The nose of a patrol robot needs a lower skirt that carries the body shell down to a little over 100 mm above the floor. Coordinates are x forward, y sideways and z up, from the floor midway between the driven wheels. The shell ends level at z 166; there the skirt's sides lie at y ±318 and its front at x 533, with corners facing 32.5° outward through (462, ±317). It hangs from four M4 pillars, which end at z 120 at (250, ±276) and at z 110 at (472, ±90). Two 12 mm sensors look down through it at (463, ±235). Casters swivel about (368, ±228), and their forks sweep a 55 mm radius at this height. It starts at x 130, and must stand shoe kicks and mop water. 100 a year.

At 100 a year a part over 600 mm wide doesn't justify an injection tool, so it is vacuum formed in ABS and painted. The draw, up to 58 mm deep, stretches the sheet's area about 1.3 times, so it takes 4 mm sheet to leave a wall of about 3 mm. It is formed upside down as a shallow tray. The sides tuck in by 6° and the nose by 18° toward the floor, which gives draft and keeps toes off the paint.

The pillars end at two heights, so the floor has two levels, joined by a 15° ramp that the sheet can follow without thinning at a step. The undersides lie at z 117 and 107.

One routed opening removes the middle of the floor. It passes 60 mm outboard of each caster's axis, 5 mm clear of the fork. What remains is a rim that carries the four screw holes and two 12.5 mm sensor holes.

The upper edge is cut at z 165.2, 0.8 mm below the shell's. At the sides that is the whole gap. At the nose the shell's inner face lies at x 535.5, 2.7 mm ahead of the skirt's edge, so the gap there is about 2.8 mm.

CAD program (FreeCAD, mm):

```python
"""Front trim."""

import math
import FreeCAD as App
import Part
from FreeCAD import Vector

WALL = 3
SEAM = 0.8
CLEAR = {3: 3.4, 4: 4.5, 5: 5.5, 6: 6.6, 8: 9}  # clearance holes by thread
FAR = 1000  # a quarter of the side of the block from which the facets are split
FRONT_HEM_Z = 166
NOSE_DROP = (463, 235)
DROP_D = 12
TRIM_X, TRIM_R, TRIM_STANDOFFS = 130, 8, ((30, (250, 276)), (40, (472, 90)))  # standoff length and place
TRIM_SIDE = (0, 318, FRONT_HEM_Z, 90, -6)
TRIM_NOSE = (533, 0, FRONT_HEM_Z, 0, -18)
TRIM = (TRIM_SIDE, TRIM_NOSE, (462, 317, FRONT_HEM_Z, 32.5, -18), (60, 0, FRONT_HEM_Z, 180, -10), (0, 0, 220, 0, 90))
TRIM_RAMP = (335, 0, 117, 180, -75)
TRIM_LAP = 20  # overlap of the rear and front parts, to each side of the top of the ramp
TRIM_OPENING = [(100, 258), (285, 258, 10), (312, 288, 10), (412, 288, 20), (458, 200, 20)]
DECK_Z = 150  # underside of the deck from which the pillars hang
SIDES = (-1, 1)  # right, left


def polar(radius, angle):
    return radius * math.cos(math.radians(angle)), radius * math.sin(math.radians(angle))


def paired(half):
    """Points on the left, followed by their mirror images on the right."""
    return [*half, *[(p[0], -p[1], *p[2:]) for p in reversed(half)]]


def outline(points, z=0):
    """A flat face at height z through (u, v) or (u, v, corner radius)."""
    spots = [Vector(p[0], p[1], z) for p in points]
    turns = []
    for k, (spot, point) in enumerate(zip(spots, points)):
        if len(point) < 3:
            turns.append([spot])
            continue
        come = (spot - spots[k - 1]).normalize()
        go = (spots[(k + 1) % len(spots)] - spot).normalize()
        radius = point[2]
        reach = radius * math.tan(come.getAngle(go) / 2)
        middle = spot + (go - come).normalize() * (math.hypot(radius, reach) - radius)
        turns.append([spot - come * reach, middle, spot + go * reach])
    edges = []
    for a, b in zip(turns, turns[1:] + turns[:1]):
        if len(a) > 1:
            edges.append(Part.Arc(*a).toShape())
        edges.append(Part.LineSegment(a[-1], b[0]).toShape())
    return Part.Face(Part.Wire(edges))


def upright(points, z0, z1):
    """A plan, extruded from z0 to z1."""
    return outline(points, z0).extrude(Vector(0, 0, z1 - z0))


def beyond(facet, side=1, inset=0):
    """A block that covers everything outside a facet, with the facet moved inward by inset."""
    x, y, z, heading, lean = facet
    level, rise = polar(1, lean)
    normal = Vector(*polar(level, side * heading), rise)
    block = Part.makeBox(12 * FAR, 12 * FAR, 12 * FAR, Vector(-6 * FAR, -6 * FAR, 0))
    block.Placement = App.Placement(Vector(x, side * y, z) - normal * inset, App.Rotation(Vector(0, 0, 1), normal))
    return block


def blended(facets, radius, inset=0):
    """The solid that the facets bound, with all its edges blended, and its skin moved inward by inset."""
    solid = Part.makeBox(4 * FAR, 4 * FAR, 4 * FAR, Vector(-2 * FAR, -2 * FAR, -2 * FAR))
    for facet in facets:
        for side in SIDES if facet[3] % 180 else (1,):
            solid = solid.cut(beyond(facet, side, radius))
    return solid.Solids[0].makeOffsetShape(radius - inset, 1e-4, join=0)


def drill(places, diameter, depth=8):
    """Cylinders along the z of each place, to that depth both ways."""
    return [Part.makeCylinder(diameter / 2, 2 * depth, Vector(x, y, z - depth)) for x, y, z in places]


def trim_form(inset=0):
    """The form from TRIM_X forward and up to the seam: high behind the ramp, low in front of it."""
    (short, _), (long, _) = TRIM_STANDOFFS
    upper = blended((*TRIM, (0, 0, DECK_Z - short - WALL, 0, -90)), TRIM_R, inset)
    lower = blended((*TRIM, TRIM_RAMP, (0, 0, DECK_Z - long - WALL, 0, -90)), TRIM_R, inset)
    ramp_x, top = TRIM_RAMP[0], FRONT_HEM_Z - SEAM
    rear = upper.common(Part.makeBox(ramp_x + TRIM_LAP - TRIM_X, 2 * FAR, top, Vector(TRIM_X, -FAR, 0)))
    front = lower.common(Part.makeBox(FAR, 2 * FAR, top, Vector(ramp_x - TRIM_LAP, -FAR, 0)))
    return rear.fuse(front).removeSplitter()


def make_front_trim():
    trim = trim_form().cut(trim_form(WALL))
    trim = trim.cut(upright(paired(TRIM_OPENING), 0, DECK_Z))
    holes = drill([(x, y, DECK_Z - length) for length, spot in TRIM_STANDOFFS for x, y in paired([spot])], CLEAR[4])
    holes += drill([(x, y, DECK_Z - TRIM_STANDOFFS[1][0]) for x, y in paired([NOSE_DROP])], DROP_D + 0.5)
    for hole in holes:
        trim = trim.cut(hole)
    return trim


result = make_front_trim()
Part.show(result)
```
